Under the dome of a spraying drone, one platform carries the control electronics. Positions are from the hub's axis, y aft.

- It stands on four M3 posts at (±74.2, ±74.2).
- In the middle sits a flight controller, 72 x 48 mm, on a damping pad. Leads leave all four of its sides and go down into the hub.
- Three modules, 46 x 30 mm, lie with their long sides toward the centre: at (0, -80), (0, 80) and (-80, 0).
- A 48 x 60 mm circuit board stands on M3 posts at x = 64.5 and 103.5, y = ±25.5.
- All this weighs about 0.25 kg and sees up to 3.7 g in flight, with an empty tank.
- The dome leaves a clear radius of 150 mm.
- It has to come out as one unit when the hub is serviced.
- 200 are needed a year.

At 3.7 g the load is only about 9 N, so the layout of the leads decides the shape, not strength. A flat plate of 2.5 mm laminate is routed in one set-up.

The outline is an octagon, 226 mm across flats. It holds all the modules and leaves 8 mm from each post's centre to the edge. Its corners stay well inside the dome.

Four slots lie in the gaps between the controller and its neighbours: two of 14 x 64 mm at the sides, and two of 50 x 14 mm at front and rear. The leads to the hub drop through them, and none has to go round the plate's edge, where the dome could pinch it. Four 36 mm windows lie on the diagonals.

The four post screws and the four board screws all use 3.4 mm holes.

CAD program (build123d, mm):

```python
"""Deck."""

import math
from build123d import *

M3_CLEAR = 3.4
ARMS = 8
SECTOR = 360 / ARMS
ARM_ANGLES = [-90 + SECTOR / 2 + SECTOR * k for k in range(ARMS)]  # from the arm just to +x of the nose (the drone's front left), anticlockwise
FLAT_ANGLES = [a - SECTOR / 2 for a in ARM_ANGLES]  # from the nose
PLATE_T = 2.5
SPACER_R = 105
SWITCH_AT = (84, 0)
SWITCH_SCREWS = [(x, y) for x in (-19.5, 19.5) for y in (-25.5, 25.5)]
DECK_FLATS = 226
DECK_WINDOW_R, DECK_WINDOW_D = 74, 36
DECK_SLOTS = [((-50, 0), (14, 64)), ((50, 0), (14, 64)), ((0, -37), (50, 14)), ((0, 37), (50, 14))]


def turned(point, angle):
    c, s = math.cos(math.radians(angle)), math.sin(math.radians(angle))
    return point[0] * c - point[1] * s, point[0] * s + point[1] * c


def polar(radius, angle):
    return turned((radius, 0), angle)


def holes(points, d):
    """Round holes in the sketch being built."""
    with Locations(points):
        Circle(d / 2, mode=Mode.SUBTRACT)


SPACERS = [polar(SPACER_R, a) for a in FLAT_ANGLES]
DECK_SCREWS = SPACERS[1::2]

with BuildPart() as deck:
    with BuildSketch() as outline:
        RegularPolygon(DECK_FLATS / 2, ARMS, major_radius=False, rotation=SECTOR / 2)
        fillet(outline.vertices(), 10)
        holes(DECK_SCREWS + [(SWITCH_AT[0] + x, SWITCH_AT[1] + y) for x, y in SWITCH_SCREWS], M3_CLEAR)
        holes([polar(DECK_WINDOW_R, 45 + 90 * k) for k in range(4)], DECK_WINDOW_D)
        for middle, size in DECK_SLOTS:
            with Locations(middle):
                RectangleRounded(*size, 4, mode=Mode.SUBTRACT)
    extrude(amount=PLATE_T)

result = deck.part
```
